It drives a wood screw into a tree and feels the force on it. Heights count from the gear case's floor, toward the bark.

- Bushes: 6 mm bore from −4 to 1; 12 mm bore from 20.5 to 25.5. A felt ring follows, to 27.5.
- Pinion: 18 teeth, module 0.6, from 11 to 19.5, at 21.6 from the axis. It must turn this part at a third of its speed.
- Spring: 12 outside, 9.6 inside, 30 N, standing on a washer at 2.6 and pushing toward the bark.
- The part yields 1.5 mm backward under push, then stops on that washer.
- Thrust bearing: 6 mm bore, outer face at −15.5; the part must draw on it.
- Wood screw: hexagon head 6.35 across flats, 2.03 to 2.36 high, underside at 46.9. Driven both ways, and changeable from the front.
- Up to 1.3 N·m and 510 N of pull.
- Twelve a year, in bark dust.

Torque has to reach a part that also slides. A wheel splined to it would carry the torque at a small radius, and rub hard enough to spoil the force reading, so the 54-tooth wheel is cut on the spindle itself. It is 6 mm wide and slides along the longer pinion.

It is turned from 7075 bar, hobbed and hard-anodised for wear in the bushes. Journals are 0.08 mm under their bores. A 9 mm neck guides the spring, and its shoulder at 4.1 meets the washer after 1.5 mm.

The tail ends at −15.5 with an M3 thread, so a screw and washer draw it on the thrust bearing. Around that thread 510 N and the spring's 30 N give about 26 MPa.

At the nose, a slot 6.45 mm wide drives the screw's head both ways, and an M12 × 1 thread takes a cap that clamps it. The slot is 1.7 mm deep, less than the lowest head, so the cap always grips. A 2.5 mm cross hole takes a pin to hold the spindle while the cap is turned.

CAD program (CadQuery, mm):

```python
"""Spindle. One piece with its wheel: it slides in its bushes and in the greased mesh. Of its sliding faces only the teeth carry the torque, so far out that they rub little. The slot in its nose drives the wood screw's head."""

import math
import cadquery as cq

EDGE = 0.3
TRUNK_R = 112
SCREW_X, GRIP_THREAD, WOOD_POINT = 40, 12, 3.5  # a screw enters with 12 of full thread behind its point
BITE = GRIP_THREAD + WOOD_POINT
MODULE = 0.6
WHEEL_TEETH = 54
BACKLASH = 0.08
GEAR_Y = 13
GEAR_W = 6
CASE_FLOOR_T = 6
JOURNAL_D, TAIL_D, JOURNAL_PLAY, SPINDLE_NECK_D, SENSE_TRAVEL, TAIL_TAP_L = 12, 6, 0.08, 9, 1.5, 9
BUSH_FLANGE_T = 1
SPRING_WASHER = (12, 6.4, 1.6)
SPRING_SEAT = BUSH_FLANGE_T + SPRING_WASHER[2]
CELL_T = 5.5
CELL_HUB = (11, 0.5)
CELL_SUNK = 1
THRUST_W = 4.5
CELL_SEAT = CELL_SUNK - CASE_FLOOR_T
SPINDLE_TAIL = CELL_SEAT - CELL_T - CELL_HUB[1] - THRUST_W
BARK = 46  # the trunk's crown, with the anchor seated
WOOD_L = 22
WOOD_AF = 6.35
WOOD_HEAD_H = 2.3
BARK_AT_SCREW = round(BARK + TRUNK_R - math.sqrt(TRUNK_R**2 - SCREW_X**2), 1)
WOOD_SEAT = BARK_AT_SCREW + BITE - WOOD_L
NOSE_D = 10.6
NOSE_L = 2.2
NOSE_THREAD_L = 7.5
NOSE_RELIEF = (10.4, 2)
NOSE_END = WOOD_SEAT - 0.6  # so that the cap clamps the lowest head that the standard allows
BAR_HOLE_D, BAR_HOLE_Y = 2.5, 32.5  # for a pin that holds the spindle while its cap is turned


def involute_gear(teeth):
    """Spur gear of 20 degrees pressure angle, with a tooth on +X."""
    pitch = MODULE * teeth / 2
    base, root, tip = pitch * math.cos(math.radians(20)), pitch - 1.25 * MODULE, pitch + MODULE
    involute = lambda r: math.tan(a := math.acos(min(base / r, 1))) - a
    half = lambda r: (math.pi * MODULE / 2 - BACKLASH) / (2 * pitch) + involute(pitch) - involute(r)
    at = lambda r, angle: (r * math.cos(angle), r * math.sin(angle))
    radii = [root + (tip - root) * k / 6 for k in range(7)]
    outline = cq.Workplane("XY", origin=(0, 0, GEAR_Y)).moveTo(*at(root, -half(root)))
    for k in range(teeth):
        mid, step = k * math.tau / teeth, math.tau / teeth
        outline = (
            outline.spline([at(r, mid - half(r)) for r in radii[1:]], includeCurrent=True)
            .threePointArc(at(tip, mid), at(tip, mid + half(tip)))
            .spline([at(r, mid + half(r)) for r in reversed(radii[:-1])], includeCurrent=True)
            .threePointArc(at(root, mid + step / 2), at(root, mid + step - half(root)))
        )
    return outline.close()


def turned(points):
    """Half section of a round piece, from (diameter, z) corners."""
    return cq.Workplane("XZ").polyline([(d / 2, z) for d, z in points]).close()


THREAD_END = NOSE_END - NOSE_L
THREAD_START = THREAD_END - NOSE_THREAD_L


def spindle_tail_profile():
    """From its end up to the wheel. The neck guides the spring, and its shoulder ends the slide."""
    tail, shoulder = TAIL_D - JOURNAL_PLAY, SPRING_SEAT + SENSE_TRAVEL
    return [(tail - 2 * EDGE, SPINDLE_TAIL), (tail, SPINDLE_TAIL + EDGE), (tail, shoulder), (SPINDLE_NECK_D, shoulder), (SPINDLE_NECK_D, GEAR_Y)]


journal, relief = JOURNAL_D - JOURNAL_PLAY, THREAD_START - NOSE_RELIEF[1]
spindle = turned([(0, SPINDLE_TAIL), *spindle_tail_profile(), (journal, GEAR_Y), (journal, relief), (NOSE_RELIEF[0], relief), (NOSE_RELIEF[0], THREAD_START),
                  (JOURNAL_D, THREAD_START), (JOURNAL_D, THREAD_END - (JOURNAL_D - NOSE_D) / 2), (NOSE_D, THREAD_END), (NOSE_D, NOSE_END), (0, NOSE_END)]).revolve(360, (0, 0), (0, 1))
spindle = spindle.union(involute_gear(WHEEL_TEETH).extrude(GEAR_W))

tail_end = cq.Workplane("XY", origin=(0, 0, SPINDLE_TAIL))
spindle = spindle.cut(tail_end.circle(3 / 2).extrude(TAIL_TAP_L))
spindle = spindle.cut(tail_end.circle(2.5 / 2).extrude(TAIL_TAP_L + 2))

slot = cq.Workplane("XY", origin=(0, 0, WOOD_SEAT - WOOD_HEAD_H)).rect(JOURNAL_D, WOOD_AF + 0.1).extrude(WOOD_HEAD_H)
bar_hole = cq.Workplane("YZ", origin=(0, 0, BAR_HOLE_Y)).circle(BAR_HOLE_D / 2).extrude(JOURNAL_D, both=True)
spindle = spindle.cut(slot).cut(bar_hole)

result = spindle
```
